Two of these go in each parcel robot, so plan for 2,000 a year. The part joins a rubber tyre to a steel drive flange.

Take the flange's outer face as datum. The flange is 43.96 mm across and 12 mm thick behind that face, with three M5 threads on a 34 mm circle. The shaft's end screw and its washer, 19 mm across, stand 5.75 mm proud of the face.

The tyre is 112 mm across and 30 mm wide, from 14 mm behind the datum to 16 mm in front. It is vulcanised on and needs at least 15 mm of rubber all round.

The worst load is 300 N on the wheel, with 14 N m of peak torque. The wheel must run true and come off from outside with a hand key. Decks are dry but dusty.

To run true, the hub needs its outside and its pilot bore concentric, which points to a lathe. I turn it from 6061-T6 from both sides, then drill and counterbore it on a mill.

It is 79 mm across, which leaves 16.5 mm of rubber. From the inside, a 70 mm hollow 11 mm deep takes most of the flange within the wheel's width. A 44 mm seat, 3 mm deeper, centres it. A further pocket 21 mm across clears the end screw by 0.75 mm and leaves a closed skin 2.5 mm thick outside.

The three screw heads sit in 10 mm counterbores, with 4 mm of metal under them. An M5 x 16 screw then uses the flange's full 12 mm of thread. Peak torque asks for 14 / 0.017 = 824 N of grip. At a friction of 0.15 that is 1.8 kN of clamping per screw, well within an M5.

The outer face is dished 7 mm, which saves metal where the bolted web doesn't need it.

The model, in OpenSCAD:

```openscad
// Wheel hub. z = 0 is its inner face and z runs outward; the flange's outer face, the datum, lies at z = 14.

$fn = 96;

WHEEL_W = 30;
HUB_D = 79;
DISH_D = 74;
DISH_FLAT_D = 48;
DISH_DEPTH = 7;
WHEEL_PCD = 34;
WHEEL_SCREW_SEAT = 18;
HUB_HOLLOW_D = 70;
HUB_HOLLOW = 11;
HUB_SEAT = 14;
HUB_POCKET_D = 21;
HUB_POCKET = 20.5;
FLANGE_D = 44;
CLEAR = 5.5;
SCREW_HEAD_D = 10;
CHAMFER = 0.5;
eps = 0.01;

module hub_body() {
    rotate_extrude()
        polygon([
            [HUB_D / 2, 0],
            [HUB_D / 2, WHEEL_W],
            // dish
            [DISH_D / 2, WHEEL_W],
            [DISH_FLAT_D / 2, WHEEL_W - DISH_DEPTH],
            [0, WHEEL_W - DISH_DEPTH],
            // pocket, flange seat and hollow
            [0, HUB_POCKET],
            [HUB_POCKET_D / 2, HUB_POCKET],
            [HUB_POCKET_D / 2, HUB_SEAT],
            [FLANGE_D / 2, HUB_SEAT],
            [FLANGE_D / 2, HUB_HOLLOW + CHAMFER],
            [FLANGE_D / 2 + CHAMFER, HUB_HOLLOW],
            [HUB_HOLLOW_D / 2, HUB_HOLLOW],
            [HUB_HOLLOW_D / 2, CHAMFER],
            [HUB_HOLLOW_D / 2 + CHAMFER, 0]
        ]);
}

module wheel_screws() {
    for (k = [0 : 2])
        rotate([0, 0, 120 * k])
            translate([WHEEL_PCD / 2, 0, 0]) {
                translate([0, 0, -eps])
                    cylinder(d = CLEAR, h = WHEEL_W + 2 * eps);
                translate([0, 0, WHEEL_SCREW_SEAT])
                    cylinder(d = SCREW_HEAD_D, h = WHEEL_W - WHEEL_SCREW_SEAT + eps);
            }
}

difference() {
    hub_body();
    wheel_screws();
}
```
